- The outer cover of a 24 kg indoor robot. It carries no payload, but people will lift the robot by it.
- Datum: floor, midway between the drive wheels.
- Wheels: 165 mm diameter, 45 mm wide, middles 172 mm either side; they rise 20 mm.
- Inside, a steel plate has its top at height 168 mm, with M3 threads 108 mm either side, 163 mm back. Posts of 14 mm rise from it 123 mm either side, 139 mm ahead and 135 mm back.
- M3 threads behind the side walls: 115 mm ahead at height 40 mm, 94 mm back at 34 mm.
- A lidar looks out all round above height 192 mm.
- Openings: bumper in front, up to 99 mm high and back to 137 mm ahead; front panel above it; lidar cover in the roof; at the rear, a charging block up to height 131 mm, 56 mm wide at its foot and 43 mm at its top, and on the robot's left of it a switch, in a steel panel that reaches 76 mm from the middle and up to height 62 mm. Cables rise through a 30 mm hole in the roof, 70 mm to the right and 112 mm back. Two corner lights sit in the front top edge.
- 2,000 a year.

One ABS moulding with a 3 mm wall covers most of the robot, and the yearly number carries its mould. The walls lean in by 1.5 degrees from height 25 to 192 mm, so the part draws upward. Raised wheels reach 185 mm and the roof's underside is at 189, which leaves 4 mm.

Beside the wheels a skirt swells 10 mm out of the wall. At axle height the plain wall would pass the tyre at under 5 mm; the skirt makes it nearly 15. It fades out upward and in the rear corners, so a fully raised tyre passes the side wall at only 2.3 mm, near height 174 mm.

Collars round the four posts and two screw bosses stand on the steel plate, so the roof is propped. Gussets tie those bosses to the rear wall, because they carry the rear when the robot is lifted. Thin ribs stiffen the roof.

The rear windows open downward; their sides and the roof's opening lean 3.5 degrees, because the mould's halves shut there. Only the four side screw holes lie across the draw; they are drilled afterwards. The bevel on the edge of the bumper's cut-out starts 197 mm from the middle, which leaves 1.7 mm beside the countersinks of the front two; from 196 mm, they would break 0.7 mm into it.

CAD program (CadQuery, mm):

```python
"""Shell."""

import math
import cadquery as cq

SIDES = (1, -1)


def pairs(*points):
    """Each point and its twin on the other side of the robot."""
    return [(side * x, *rest) for x, *rest in points for side in SIDES]


CORNER_X, CORNER_Y, CORNER_R, BOW = 123, 139, 65, 1500
SIDE_ARC, END_ARC = (math.degrees(math.asin(v / (BOW - CORNER_R))) for v in (CORNER_Y, CORNER_X))
SHELL_LOW, SHELL_TOP, WALL = 25, 192, 3
SHELL_OUT, TOP_OUT, SKIRT = 9, 4.5, 10  # at the foot, at the top, and how far the skirt stands proud
LEAN = (SHELL_OUT - TOP_OUT) / (SHELL_TOP - SHELL_LOW)
SKIRT_FRONT, SKIRT_TOP, SKIRT_SWEEP, SKIRT_BLEND = -80, 156, (65, 96), 38
SKIRT_FADE = (120, 180)  # it runs out in the rear corners
ARCH_Y, ARCH_TOP, ARCH_R = -124, 102, 26  # the cut-out for the bumper
ARCH_BEVEL_X, ARCH_BEVEL = 197, 2  # outside of that x its rear edges are bevelled, 2 back for 1 out, clear of the front screws' countersinks
SIDE_SCREWS, SIDE_SINK = [(-115, 40, 0), (94, 34, SKIRT)], 7.2  # y, z, lift of the wall; the countersink
COLLAR_D, COLLAR_BORE = 25, 20
TOP_SCREWS = pairs((108, 163))  # they carry the rear when the base is lifted by its skirt
GAP = 0.3  # between covers
SHUT_ANGLE = 3.5  # the lean of edges along which a mould's halves shut on each other
SHUT = math.tan(math.radians(SHUT_ANGLE))
PANEL_T, PANEL_LOW, PANEL_HALF, PANEL_FOOT_HALF, PANEL_R = 2.5, 107, 149, 141, 28
PANEL_TOP = SHELL_TOP - PANEL_T
LID_STEP_X, LID_STEP_Y, LID_HALF, LID_BACK = 140, -157, 106, -50
LENS_LOW, LENS_DEPTH, LENS_ENDS = 183, 7, (-61, 7)  # its ends in degrees about the corner's centre
LIGHT_ANGLE = -27
LIGHT_Z = 180
LIGHT_SCREW_R, LIGHT_SCREW_ANGLE = 51, 17
POSTS = pairs((CORNER_X, -CORNER_Y), (CORNER_X, 135))
HARNESS = (-70, 112)
HARNESS_ROOM = 30
SHEET = 2
PAN_REAR = 207
PLATE_Z = 166
PLATE_TOP = PLATE_Z + SHEET
BREAKER_PANEL = (76, 62)  # how far out and how high the rear switch's steel panel reaches
DOCK_W = 56
DOCK_TOP = 131
DOCK_R = 6


def outline(points):
    """A polygon; a third number rounds that corner."""
    sketch = cq.Sketch().polygon([p[:2] for p in [*points, points[0]]])
    for x, y, r in (p for p in points if len(p) > 2):
        sketch = sketch.reset().vertices(cq.selectors.NearestToPointSelector((x, y, 0))).fillet(r)
    return sketch.reset()


def symmetric(half):
    """A polygon from its half on the +x side."""
    return outline(half + [(-x, *rest) for x, *rest in reversed(half)])


def across(y):
    """The upright plane at y: its sketches are in x and z, and it faces forward."""
    return cq.Workplane("XZ", origin=(0, y, 0))


def along(x):
    """The upright plane at x: its sketches are in y and z."""
    return cq.Workplane("YZ", origin=(x, 0, 0))


def cones(points, z, low_r, high_r, height):
    """Upright cones that stand at z."""
    return cq.Workplane(obj=cq.Compound.makeCompound([cq.Solid.makeCone(low_r, high_r, height, cq.Vector(x, y, z)) for x, y in points]))


def rim(angle, out=0):
    """The point of the plan whose outward normal has that angle."""
    c, s, reach = math.cos(math.radians(angle)), math.sin(math.radians(angle)), BOW - CORNER_R
    x, y, r = CORNER_X, CORNER_Y, CORNER_R
    if abs(s) * reach < CORNER_Y:
        x, y, r = CORNER_X - reach * math.cos(math.radians(SIDE_ARC)), 0, BOW
    elif abs(c) * reach < CORNER_X:
        x, y, r = 0, CORNER_Y - reach * math.cos(math.radians(END_ARC)), BOW
    return x * math.copysign(1, c) + (r + out) * c, y * math.copysign(1, s) + (r + out) * s


ARC_ENDS = [turn + a for turn in (0, 180) for a in (-SIDE_ARC, SIDE_ARC, 90 - END_ARC, 90 + END_ARC)] + [360 - SIDE_ARC]


def plan(out, z):
    return cq.Wire.assembleEdges(
        [
            cq.Edge.makeThreePointArc(*[cq.Vector(*rim(angle, out), z) for angle in (a, (a + b) / 2, b)])
            for a, b in zip(ARC_ENDS, ARC_ENDS[1:])
        ]
    )


def wall_out(z):
    return SHELL_OUT - LEAN * (z - SHELL_LOW)


def hull(lift, low, high):
    """The body whose sides lie lift outside the shell's leaning wall."""
    return cq.Workplane(obj=cq.Solid.makeLoft([plan(wall_out(z) + lift, z) for z in (low, high)], True))


def side_screw_plane(side, y, z, lift):
    """On the shell's outside, square to it."""
    angle = math.asin(y / (BOW + wall_out(z) + lift))
    x, _ = rim(math.degrees(angle), wall_out(z) + lift)
    return cq.Plane(
        origin=(side * x, y, z),
        xDir=(-math.sin(angle), side * math.cos(angle), 0),
        normal=(side * math.cos(angle), math.sin(angle), LEAN),
    )


SIDE_PLANES = [side_screw_plane(side, *screw) for screw in SIDE_SCREWS for side in SIDES]
LIGHT_SCREWS = pairs(
    *[
        (CORNER_X + LIGHT_SCREW_R * math.cos(math.radians(a)), LIGHT_SCREW_R * math.sin(math.radians(a)) - CORNER_Y)
        for a in (LIGHT_ANGLE + LIGHT_SCREW_ANGLE, LIGHT_ANGLE - LIGHT_SCREW_ANGLE)
    ]
)


def ease(t):
    t = min(max(t, 0), 1)
    return t * t * (3 - 2 * t)


def skirt_lift(y, z):
    """How far the skirt stands proud of the wall: it swells behind a line that sweeps up and back over the wheel."""
    u = max(SKIRT_FRONT + SKIRT_SWEEP[0] - y, 0) / SKIRT_SWEEP[0]
    v = max(z - SKIRT_TOP + SKIRT_SWEEP[1], 0) / SKIRT_SWEEP[1]
    inside = (1 - (u ** 2.3 + v ** 2.3) ** (1 / 2.3)) * (u * SKIRT_SWEEP[0] + v * SKIRT_SWEEP[1]) / (u + v) if u + v else SKIRT_BLEND
    return SKIRT * ease(0.5 + inside / SKIRT_BLEND) * ease((SKIRT_FADE[1] - y) / (SKIRT_FADE[1] - SKIRT_FADE[0]))


def shell_body(wall=0):
    """The shell's outside or, with a wall, the room in it: a loft through level sections."""
    low, high, rows = SHELL_LOW - bool(wall), SHELL_TOP - wall, 25
    angles = [a + (b - a) * k / n for a, b, n in zip(ARC_ENDS, ARC_ENDS[1:], (34, 12, 30, 12) * 2) for k in range(n)]
    angles = angles[61:] + angles[:61]  # the seam lies at the rear
    sections = []
    for z in (low + (high - low) * k / (rows - 1) for k in range(rows)):
        points = [cq.Vector(*rim(a, wall_out(z) + skirt_lift(rim(a)[1], z) - wall), z) for a in angles]
        sections.append(cq.Wire.assembleEdges([cq.Edge.makeSpline(points, periodic=True, parameters=list(range(len(points) + 1)))]))
    body = cq.Workplane(obj=cq.Solid.makeLoft(sections))
    return body.faces(">Z").edges().fillet(wall / 2 if wall else 1.2)


def panel_outline(gap):
    return symmetric([(PANEL_FOOT_HALF + gap, PANEL_LOW + GAP - gap, PANEL_R + gap), (PANEL_HALF + gap + 1, SHELL_TOP + 10)])


def lid_outline(gap):
    return symmetric([(PANEL_HALF + 5 + gap, -226), (LID_STEP_X + gap, LID_STEP_Y + gap, 4), (LID_HALF + gap, LID_STEP_Y + gap, 14), (LID_HALF + gap, LID_BACK + gap, 14)])


def lens_wedge(side, gap):
    """Bounds a corner light, or with a gap its seat, at the two ends; it widens upward."""
    turns = (LENS_ENDS[0] - gap, sum(LENS_ENDS) / 2, LENS_ENDS[1] + gap)
    rays = [(r, math.radians(a)) for r, order in ((120, turns), (40, (turns[2], turns[0]))) for a in order]
    fan = [(side * (CORNER_X + r * math.cos(a)), r * math.sin(a) - CORNER_Y) for r, a in rays][::side]
    return cq.Workplane(origin=(0, 0, LENS_LOW)).polyline(fan).close().extrude(SHELL_TOP + 3 - LENS_LOW, taper=-SHUT_ANGLE)


def dock_outline(gap, below):
    """The shell's window for the charging block, seen from the rear; it narrows upward."""
    half = DOCK_W / 2 + gap
    return symmetric([(half + below * SHUT, SHELL_LOW - below), (half - (DOCK_TOP + gap - SHELL_LOW) * SHUT, DOCK_TOP + gap, DOCK_R + gap)])


def screw_wells(points):
    """In bosses that stand on the upper plate."""
    wells = cq.Workplane(origin=(0, 0, PLATE_TOP)).pushPoints(points).circle(1.7).extrude(PANEL_T)
    return wells.union(cones(points, PLATE_TOP + PANEL_T, 3.3, 3.8, SHELL_TOP - PLATE_TOP))


def sill_ridge():
    """Backs the front panel's lower edge."""
    return (
        hull(-PANEL_T - 0.6, PANEL_LOW - 1, PANEL_LOW + 2)
        .cut(hull(-PANEL_T - 2.6, PANEL_LOW - 2, PANEL_LOW + 4))
        .intersect(cq.Workplane(origin=(0, -210, PANEL_LOW)).box(200, 40, 20))
    )


def shell_openings():
    """What opens upward: the seats of panel, lidar cover and lights, and the holes for posts, harness and screws."""
    low, under, high = PANEL_LOW - 1, SHELL_TOP - WALL - 2, SHELL_TOP + 3
    lid = cq.Workplane().placeSketch(
        *[lid_outline(GAP + (z - PANEL_TOP) * SHUT).moved(cq.Location((0, 0, z))) for z in (low, high)]
    ).loft(ruled=True)
    notch = (
        along(0)
        .polyline([(-230, low), (-199, low), (-199 + (high - low) * SHUT, high), (-230, high)])
        .close()
        .extrude(200, both=True)
        .intersect(across(-190).placeSketch(panel_outline(GAP)).extrude(45))
        .union(cq.Workplane(origin=(0, 0, under)).box(400, 460, high - under, centered=(True, True, False)))
        .intersect(lid)
        .cut(sill_ridge())
    )
    behind = cq.Solid.makeLoft(
        [plan(TOP_OUT - LENS_DEPTH - GAP - (z - PANEL_TOP) * SHUT, z) for z in (LENS_LOW - 1, high + 1)], True
    )
    lights = lens_wedge(1, 0.15).union(lens_wedge(-1, 0.15)).cut(behind)
    bores = (
        cones(POSTS, PLATE_TOP, COLLAR_BORE / 2 - 0.4, COLLAR_BORE / 2, SHELL_TOP + 1 - PLATE_TOP)
        .union(cones([HARNESS], SHELL_TOP - WALL - 1, HARNESS_ROOM / 2, HARNESS_ROOM / 2 + 0.4, WALL + 2))
        .union(screw_wells(TOP_SCREWS))
    )
    return notch, lights, bores


def arch_outline():
    """The bumper's cut-out, seen from the side."""
    return outline([(-300, SHELL_LOW - 2), (ARCH_Y + 1, SHELL_LOW - 2), (ARCH_Y - 0.7, ARCH_TOP, ARCH_R), (-300, ARCH_TOP)])


def shell_arch():
    arch = along(0).placeSketch(arch_outline()).extrude(300, both=True)
    for side in SIDES:
        face = arch_outline().faces().val().moved(along(side * ARCH_BEVEL_X).plane.location)
        arch = arch.union(cq.Workplane(obj=cq.Solid.extrudeLinear(face, cq.Vector(side, ARCH_BEVEL, 0).normalized() * 8)))
    return arch


def shell_windows():
    """At the rear, open downward, for charging block and main switch."""
    (x, z), low = BREAKER_PANEL, SHELL_LOW - 2
    dock = across(PAN_REAR).placeSketch(dock_outline(1, SHELL_LOW - low)).extrude(-90)
    breaker = outline([(0, low), (x + 2 + (z + 1 - low) * SHUT, low), (x + 2, z + 1, 3), (0, z + 1)])
    return dock.union(across(PAN_REAR).placeSketch(breaker).extrude(-90))


def shell_fittings():
    """Collars that stand on the upper plate, bosses, ribs and the sill under the panel."""
    under = SHELL_TOP - WALL
    sill = (
        hull(-1, PANEL_LOW - PANEL_T, PANEL_LOW + 3)
        .cut(hull(-12, PANEL_LOW - WALL, PANEL_LOW + 4))
        .intersect(cq.Workplane(origin=(0, -210, PANEL_LOW)).box(220, 40, 20))
    )
    fittings = (
        cones(POSTS, PLATE_TOP, COLLAR_D / 2 - 0.8, COLLAR_D / 2 - 0.4, under + 1 - PLATE_TOP)
        .union(cones(LIGHT_SCREWS, LIGHT_Z, 3, 3.2, under + 1 - LIGHT_Z))
        .cut(cones(LIGHT_SCREWS, LIGHT_Z, 1.2, 1.1, under - LIGHT_Z))
        .union(cones(TOP_SCREWS, PLATE_TOP, 5.2, 5.7, under + 1 - PLATE_TOP))
    )
    for x, y in TOP_SCREWS:  # a boss's gusset to the rear wall
        gusset = [(x - 0.7, under - 18), (x + 0.7, under - 18), (x + 0.9, under + 1), (x - 0.9, under + 1)]
        fittings = fittings.union(across(y).polyline(gusset).close().extrude(-46))
    for y in (-30, 40, TOP_SCREWS[0][1]):
        rib = [(y - 0.7, under - 7), (y + 0.7, under - 7), (y + 0.9, under + 1), (y - 0.9, under + 1)]
        fittings = fittings.union(along(-135).polyline(rib).close().extrude(270))
    return sill, fittings


side_screw = (
    cq.Workplane("XZ")
    .polyline([(0, -6), (1.7, -6), (1.7, 1.7 - SIDE_SINK / 2), (SIDE_SINK / 2 + 1, 1), (0, 1)])
    .close()
    .revolve(360, (0, 0, 0), (0, 1, 0))
    .val()
)

shell = shell_body().cut(shell_body(WALL))
for fitting in shell_fittings():
    shell = shell.union(fitting)
for opening in (*shell_openings(), shell_arch(), shell_windows()):
    shell = shell.cut(opening)
for plane in SIDE_PLANES:
    shell = shell.cut(cq.Workplane(obj=side_screw.moved(plane.location)))

result = shell
```
